Between a robot's tool flange and the plate of its gripper there is a gap of 29 mm to bridge. The flange is ISO 9409-1-50-4-M6: a 63 mm spigot 6 mm high, four M6 threads on a 50 mm circle, and a 6 mm dowel on that circle, midway between two threads, which stands 8 mm out. The gripper's plate has a 30 mm hole in its middle and takes two 6 mm dowels on the same 50 mm circle, 90° to either side of the flange's. Long M6 screws pass through plate and bridge into the flange. The wrist turns with up to 44 N m and tilts with up to 96. Keep it light; 400 a year.

Everything to be matched is round, so this is a turned ring of 6061-T6, 72 mm across with a 20 mm bore. A 5 mm rim reaches over the flange's 63 mm spigot and centres the ring. It stops 1 mm short of the shoulder behind, so the ring always seats on the flange's face.

A close dowel hole beside that close rim might not go together. The flange's dowel therefore stands in a radial slot, 6.04 by 8.04 mm, which only clocks the ring. On the other face a 4 mm boss enters the plate's hole with 0.3 mm of play, and the two dowels are pressed in to place the plate.

The screws carry the load by friction: 4 × 11 kN × 0.15 × 0.025 m = 165 N m against 44. Tilting adds 2 × 96 / (4 × 0.025) = 1.9 kN to the worst screw.

The model, in build123d:

```python
"""Adapter. Heights count from the wrist's centre: the flange's face is at z = -113, and the gripper's 8 mm plate lies below, from z = -142 to -150."""

import math
from functools import cache
from typing import NamedTuple
from build123d import *

UP = (0, 0, 1)
DOWN = (0, 0, -1)
FRONT = (1, 0, 0)
REAR = (-1, 0, 0)
LEFT = (0, 1, 0)
FIT = 0.04  # a dowel's play across its slot
DOWEL_SLIDE = 1  # a dowel's room toward each end of its slot
PITCH = {3: 0.5, 4: 0.7, 5: 0.8, 6: 1, 8: 1.25, 10: 1.5, 12: 1.75, 14: 1, 16: 2, 36: 1.5}  # 14 and 36 are the fine threads of fittings
TAP_DRILL = {3: 2.5, 4: 3.3, 5: 4.2, 6: 5, 8: 6.8, 10: 8.5, 12: 10.2, 14: 13, 16: 14, 36: 34.5}
CLEAR = {3: 3.4, 4: 4.5, 5: 5.5, 6: 6.6, 8: 9, 10: 11, 12: 13.5, 16: 18}
HEAD = {3: (5.5, 2.5), 4: (7, 3), 5: (8.5, 4), 6: (10, 5), 8: (13, 6), 10: (16, 8), 12: (18, 10), 16: (24, 14)}  # ISO 4762: head, key
SINK = {3: 6.5, 4: 8, 5: 9.5, 6: 11, 8: 15, 10: 18, 16: 34}
DRILL_POINT = 0.3  # height of a 118 degree point, in diameters


def facing(way, at=(0, 0, 0)):
    """A face through at that looks along way."""
    return Plane(origin=at, x_dir=LEFT if way in (FRONT, REAR) else FRONT, z_dir=way)


def polar(r, angle):
    return r * math.cos(math.radians(angle)), r * math.sin(math.radians(angle))


def ring_of(count, circle, start=0):
    return [polar(circle / 2, start + 360 * k / count) for k in range(count)]


def wrap(circles, inset=0):
    """The face inside a band laid anticlockwise round the circles (x, y, radius)."""
    rounds = [(Vector(x, y), r - inset) for x, y, r in circles]
    ways = [math.atan2((q - p).Y, (q - p).X) - math.acos((r - s) / (q - p).length) for (p, r), (q, s) in zip(rounds, rounds[1:] + rounds[:1])]
    edges = []
    for k, (centre, r) in enumerate(rounds):
        sweep = (ways[k] - ways[k - 1]) % math.tau - (math.tau if r < 0 else 0)
        arc = [centre + Vector(math.cos(ways[k - 1] + sweep * t), math.sin(ways[k - 1] + sweep * t)) * r for t in (0, 0.5, 1)]
        following, s = rounds[(k + 1) % len(rounds)]
        edges += [Edge.make_three_point_arc(*arc), Edge.make_line(arc[2], following + Vector(math.cos(ways[k]), math.sin(ways[k])) * s)]
    return Face(Wire(edges))


def polygon(points):
    return Face(Wire.make_polygon(points))


def turned(profile, on=Plane.XY, mode=Mode.ADD):
    """Revolves the outline (radius, height) about the normal of on."""
    return revolve(on * polygon([(r, 0, z) for r, z in profile]), Axis(on.origin, on.z_dir), mode=mode)


def prism(face, start, end, on=Plane.XY, mode=Mode.ADD, taper=0):
    """Extrudes a flat outline from height start to end; with taper it narrows toward end."""
    way = on.z_dir * math.copysign(1, end - start)
    placed = on.offset(start) * face
    return extrude(placed if placed.normal_at().dot(way) > 0 else -placed, abs(end - start), dir=way, taper=taper, mode=mode)


class Pocket(NamedTuple):
    """A flat-floored cut of any rounded outline; an open one faces off all that stands inside it."""

    on: Plane
    circles: list
    height: float
    open: bool = False
    lead: bool = False  # its mouth gets a lead-in chamfer

    def solids(self):
        mouth = [Solid.extrude_taper(Pos(0, 0, self.height) * wrap(self.circles, -1), (0, 0, -1), 45)] if self.lead else []
        return [self.on * solid for solid in (Solid.extrude(wrap(self.circles), (0, 0, self.height)), *mouth)]


class Holes(NamedTuple):
    """Holes that go depth below the face on: "plain", "reamed" or "tapped"."""

    on: Plane
    spots: list
    d: float
    depth: float
    kind: str = "plain"
    through: bool = True
    sink: tuple = ()  # counterbore above the face: diameter, height
    above: float = 0  # rough metal above the face

    @property
    def drill(self):
        return TAP_DRILL[self.d] if self.kind == "tapped" else self.d - (0.2 if self.d < 13 else 0.5) if self.kind == "reamed" else self.d

    @property
    def drilled(self):
        """Depth of the drill's full diameter."""
        return self.depth + (2.5 * PITCH[self.d] if self.kind == "tapped" and not self.through else 0)

    def solids(self):
        r, tip = self.d / 2, self.drill / 2
        top = [(0, self.sink[1]), (self.sink[0] / 2, self.sink[1]), (self.sink[0] / 2, 0), (r, 0)] if self.sink else [(0, self.above), (r, self.above)]
        end = [(0, -self.depth)] if self.through else [(tip, -self.depth), (tip, -self.drilled), (0, -self.drilled - DRILL_POINT * self.drill)]
        one = Solid.revolve(polygon([(x, 0, z) for x, z in dict.fromkeys([*top, (r, -self.depth), *end])]), 360, Axis.Z)
        return [self.on.location * Pos(*spot) * one for spot in self.spots]

    @property
    def mouths(self):
        return [self.on.from_local_coords(spot) for spot in self.spots]

    def threads(self):
        return [{"male": False, "d": self.d, "pitch": PITCH[self.d], "from": tuple(self.on.from_local_coords((*s, 0))), "to": tuple(self.on.from_local_coords((*s, -self.depth)))} for s in self.spots]


class Screws(NamedTuple):
    """ISO 4762 screws whose heads bear on the face on, and which pass through grip, a washer included, before they meet their thread."""

    on: Plane
    spots: list
    d: int
    length: int
    grip: float
    washer: tuple = (0, 0, 0)  # bore, diameter, thickness

    @property
    def seat(self):
        return self.on.offset(-self.washer[2])

    def clear(self, sink=0):
        return Holes(self.seat, self.spots, CLEAR[self.d], self.grip - self.washer[2], sink=(SINK[self.d], sink) if sink else ())

    def tapped(self, through=0):
        return Holes(self.on.offset(-self.grip), self.spots, self.d, through or math.ceil(self.length - self.grip + 1.5 * PITCH[self.d]), "tapped", bool(through))

    def seen_from(self, place):
        """The same screws in the coordinates of a piece that stands at place."""
        return self._replace(on=Plane(place.inverse() * self.on.location))

    def places(self, frame):
        return [frame * self.on.location * Pos(*spot) for spot in self.spots]

    def copies(self, frame):
        return [place * make_screw(self.d, self.length) for place in self.places(frame)]

    def washers(self, frame):
        return [place * Pos(0, 0, -self.washer[2]) * make_ring(*self.washer) for place in self.places(frame)]

    @property
    def name(self):
        return f"ISO4762 M{self.d}x{self.length}"


class Dowels(NamedTuple):
    """ISO 2338 pins that stand half in the piece under the face on, and half in the piece over it."""

    on: Plane
    spots: list
    d: int
    length: int

    def under(self, through=0):
        return Holes(self.on, self.spots, self.d, through or self.length / 2 + 1.5, "reamed", bool(through))

    def over(self, through=0):
        return self._replace(on=self.on.reverse(), spots=[(x, -y) for x, y in self.spots]).under(through)

    def slots(self, through=0):
        """In place of the holes under the face: each holds its pin across the radius, and leaves it free along it."""
        depth = self.under(through).depth
        radial = [(math.hypot(x, y), math.degrees(math.atan2(y, x))) for x, y in self.spots]
        return [Pocket(self.on.offset(-depth), [(*polar(r + end, angle), (self.d + FIT) / 2) for end in (-DOWEL_SLIDE, DOWEL_SLIDE)], depth, lead=True) for r, angle in radial]

    def seen_from(self, place):
        return self._replace(on=Plane(place.inverse() * self.on.location))

    def copies(self, frame):
        return [frame * self.on.location * Pos(*spot, -self.length / 2) * make_pin(self.d, 0, self.length) for spot in self.spots]

    @property
    def name(self):
        return f"ISO2338 {self.d}x{self.length}"


def machine(*features):
    """Cuts the features from the part that is being built."""
    for feature in features:
        add(feature.solids(), mode=Mode.SUBTRACT)


FLANGE_D = 72
FLANGE_Z = -113
ISO_CIRCLE = 50
ISO_SPIGOT = 63
ISO_DEPTH = 6
TOOL_DOWEL = Dowels(facing(UP, (0, 0, FLANGE_Z)), [(ISO_CIRCLE / 2, 0)], 6, 16)
RAIL_TOP = -150
TOOL_PLATE_T = 8
ADAPTER_UNDER = RAIL_TOP + TOOL_PLATE_T
TOOL_SCREWS = Screws(facing(DOWN, (0, 0, RAIL_TOP)), ring_of(4, ISO_CIRCLE, 45), 6, 45, FLANGE_Z - RAIL_TOP)
PLATE_DOWELS = Dowels(facing(UP, (0, 0, ADAPTER_UNDER)), ring_of(2, ISO_CIRCLE, 90), 6, 2 * TOOL_PLATE_T)


def broken(points):
    """A turned outline in which a corner (radius, height, size) is chamfered."""
    outline = []
    for k, point in enumerate(points):
        here = Vector(point[:2])
        ends = [here + (Vector(p[:2]) - here).normalized() * point[2] for p in (points[k - 1], points[(k + 1) % len(points)])] if len(point) > 2 else [here]
        outline += [(round(p.X, 3), round(p.Y, 3)) for p in ends]
    return outline


ADAPTER_PILOT, ADAPTER_BORE, ADAPTER_RIM = 30, 20, FLANGE_Z + ISO_DEPTH - 1  # the rim centres it on the flange's spigot
ADAPTER_PROFILE = broken([(ADAPTER_BORE / 2, ADAPTER_UNDER - 4, 0.5), (ADAPTER_PILOT / 2 - 0.15, ADAPTER_UNDER - 4, 0.8), (ADAPTER_PILOT / 2 - 0.15, ADAPTER_UNDER), (FLANGE_D / 2, ADAPTER_UNDER, 0.5),
                          (FLANGE_D / 2, ADAPTER_RIM, 0.5), (ISO_SPIGOT / 2, ADAPTER_RIM, 0.5), (ISO_SPIGOT / 2, FLANGE_Z), (ADAPTER_BORE / 2, FLANGE_Z, 0.5)])
ADAPTER_HOLES = Holes(facing(UP, (0, 0, FLANGE_Z)), TOOL_SCREWS.spots, CLEAR[6], FLANGE_Z - ADAPTER_UNDER)
[ADAPTER_SLOT] = TOOL_DOWEL.slots()  # the flange's dowel only clocks it


def hexagon(across, start, end, on=Plane.XY, mode=Mode.ADD):
    prism(polygon(ring_of(6, across / math.cos(math.pi / 6))), start, end, on, mode)


@cache
def make_screw(d, length):
    head, key = HEAD[d]
    with BuildPart() as screw:
        turned([(0, -length), (0.4 * d, -length), (d / 2, 0.1 * d - length), (d / 2, 0), (head / 2, 0), (head / 2, 0.9 * d), (0.45 * head, d), (0, d)])
        hexagon(key, 0.45 * d, d, mode=Mode.SUBTRACT)
    return screw.part


@cache
def make_ring(bore, d, height):
    """Washers and sleeves."""
    with BuildPart() as ring:
        turned([(bore / 2, 0), (d / 2, 0), (d / 2, height), (bore / 2, height)])
    return ring.part


@cache
def make_pin(d, start, end):
    """Dowels and studs."""
    with BuildPart() as pin:
        turned([(0, start), (0.4 * d, start), (d / 2, start + d / 10), (d / 2, end - d / 10), (0.4 * d, end), (0, end)])
    return pin.part


with BuildPart() as adapter:
    turned(ADAPTER_PROFILE)
    machine(ADAPTER_HOLES, ADAPTER_SLOT, PLATE_DOWELS.over())

result = adapter.part
```
